This winding magnetises one of twelve teeth in a 24 V motor, with four in series per phase; the motor gives about 1.7 mN m per ampere and turn (1.63 at peak), needs about 0.62 V between lines per turn at full speed, and must reach 0.10 N m within 2 A and 0.30 N m within 6 A. Its insulated bed is 3.26 mm wide with 0.3 mm corners, runs along an 8.8 mm core with a 0.7 mm saddle on each end, and lies between flanges at 13.68 and 16.67 mm from the motor's axis, with the next coil at 30°. Both ends finish on top of a board 3.85 mm above the core, through notches at radius 17.6 mm, 10° either side of the tooth, and below each notch the outer flange has a pocket open to the coil, its floor 0.4 mm above the core for the start and 1.625 mm for the finish; the end turns may rise 2.85 mm at the board end and 3 mm at the other, and 120,000 are needed a year.

The drive brackets the turns. Above 38 the motor needs more than 24 V, and below 31 it needs more than 6 A at peak. I take 34, which gives about 21 V and 5.4 A.

Enamelled copper of 0.355 mm, 0.39 mm over the enamel, lies seven to a layer: 7.5 × 0.39 = 2.93 mm in a 2.99 mm window. Five layers hold the 34 turns and leave at least 0.6 mm to the next coil. A winder lays the wire straight on the tooth, each layer in the grooves of the one below at 0.34 mm pitch.

The sideways steps are all made over the rear end, which therefore rises to 2.65 mm. The board end stays at 2.45 mm. The start runs in beneath the layers and the finish leaves over their corner, so the two never cross. Each end rises through its notch and folds 1.1 mm inward along the tooth, which gives the solder a length of wire to hold.

The part in CadQuery (millimetres):

```python
"""Coil. One unbroken enamelled wire: 34 turns in five layers.
The motor's axis is z, the tooth lies along x, and z = 0 is the core's rear face, away from the board."""

from math import cos, radians, sin
import cadquery as cq

SHEETS = 25
SHEET_PITCH = 0.352  # a sheet with its insulating coat
CORE_LENGTH = SHEETS * SHEET_PITCH  # the die gauges the strip, and holds this within half a sheet
TOOTH_W = 3
YOKE_X = 16.8  # the yoke's flat inner face
TIP_ROOT_X = 13.55
LINER = 0.13
WINDOW_X0, WINDOW_X1 = TIP_ROOT_X + LINER, YOKE_X - LINER
REBATE_H = 0.4
SADDLE_H = 0.7
FLANGE_H = 2.85  # the board's seat, more than a wire above the end turns
WIRE_D, WIRE_PITCH = 0.355, 0.39  # winding wire, bare and over its enamel
LAYER_PITCH = 0.34  # each layer lies in the grooves of the one below, and crosses it over the rear end
LAYERS, TURNS_A_LAYER = 5, 7
BED_R = 0.3  # the first layer's corners, round liner and saddle
LEAD_CIRCLE_R, LEAD_ANGLE = 17.6, 10  # each end rises through a notch of the board
FOLD_L, LEAD_BEND_R = 1.1, 0.4  # and is folded onto its land, along the tooth
START_H, END_H = REBATE_H + WIRE_PITCH / 2, 1.82  # above the core: the start runs in under the layers, the end out over their corner
WINDOW_SLACK = (WINDOW_X1 - WINDOW_X0 - (TURNS_A_LAYER + 0.5) * WIRE_PITCH) / 2  # a side
FIRST_TURN_X, FIRST_TURN_Y = WINDOW_X1 - WINDOW_SLACK - WIRE_PITCH / 2, TOOTH_W / 2 + LINER + WIRE_PITCH / 2
BOARD_T = 1
BOARD_Z = CORE_LENGTH + FLANGE_H


def polar(r, angle):
    return cq.Vector(r * cos(radians(angle)), r * sin(radians(angle)), 0)


START_LEAD, END_LEAD = polar(LEAD_CIRCLE_R, -LEAD_ANGLE), polar(LEAD_CIRCLE_R, LEAD_ANGLE)
FOLD_H = WIRE_PITCH / 2  # a folded lead's middle, above the board
FOLD_Z = BOARD_Z + BOARD_T + FOLD_H
WIRE_START = START_LEAD + cq.Vector(-FOLD_L, 0, FOLD_Z)
X, Y, Z = cq.Vector(1, 0, 0), cq.Vector(0, 1, 0), cq.Vector(0, 0, 1)


def winding():
    """The wire's way from one land to the other, starting along x. Each move is a straight and a quarter bend that may step along x:
    (straight, new heading, radius, step)."""
    corner_y, corner_z = TOOTH_W / 2 + LINER - BED_R, SADDLE_H - BED_R  # the centre of the bed's corners
    x, r, side, bend = FIRST_TURN_X, BED_R + WIRE_PITCH / 2, CORE_LENGTH + 2 * corner_z, LEAD_BEND_R
    # Down the notch and the flange's pocket, along its floor, in to the tooth and down its side
    moves = [(FOLD_L - bend, -Z, bend, 0),
             (FOLD_Z - CORE_LENGTH - START_H - 2 * bend, Y, bend, 0),
             (-FIRST_TURN_Y - START_LEAD.y - 2 * bend, -X, bend, 0),
             (START_LEAD.x - x - 2 * bend, -Z, bend, 0)]
    down = CORE_LENGTH + START_H - bend + corner_z
    # Each turn steps one wire sideways over the rear end; a layer's last is wedged against the flange and climbs to the next
    for turn in range(1, LAYERS * TURNS_A_LAYER):
        way = 1 if (turn - 1) // TURNS_A_LAYER % 2 else -1
        wedged, leaving = turn % TURNS_A_LAYER == 0, turn > 1 and turn % TURNS_A_LAYER == 1
        first = WIRE_PITCH / 2 + (WINDOW_SLACK if wedged or leaving else 0)
        second, climb, crossing = (0, LAYER_PITCH, WIRE_PITCH - LAYER_PITCH) if wedged else (WIRE_PITCH / 2, 0, 0)
        moves += [(down, Y, r, way * first),
                  (2 * corner_y + climb, Z, r, way * second),
                  (side, -Y, r + climb, 0),
                  (2 * corner_y, -Z, r + climb, 0)]
        x, r, side, down = x + way * (first + second), r + climb, side + crossing, side + crossing
    # The last turn leaves over the coil's corner, into the other pocket, up its notch and onto its land
    out = END_LEAD - cq.Vector(x, corner_y + r, 0)
    return moves[:-2] + [(side - corner_z + END_H - bend, out.normalized(), bend, 0),
                         (out.Length - 2 * bend, Z, bend, 0),
                         (FOLD_Z - CORE_LENGTH - END_H - 2 * bend, -X, bend, 0)]


here, heading = WIRE_START, X
edges = []
for straight, toward, radius, step in winding():
    corner = here + heading * straight
    edges.append(cq.Edge.makeLine(here, corner))
    here = corner + (heading + toward) * radius + X * step
    if step:
        place = cq.Plane(corner + toward * radius, -toward, X if step > 0 else -X)
        helix = cq.Wire.makeHelix(abs(step) * 4, abs(step), radius, lefthand=step < 0)
        edges.append(helix.Edges()[0].moved(cq.Location(place)))
    else:
        edges.append(cq.Edge.makeTangentArc(corner, heading, here))
    heading = toward
edges.append(cq.Edge.makeLine(here, here + heading * (FOLD_L - LEAD_BEND_R)))

coil = (
    cq.Workplane(cq.Plane(WIRE_START, Z, X))
    .circle(WIRE_D / 2)
    .sweep(cq.Wire.assembleEdges(edges), isFrenet=True, transition="transformed")
)

result = coil
```
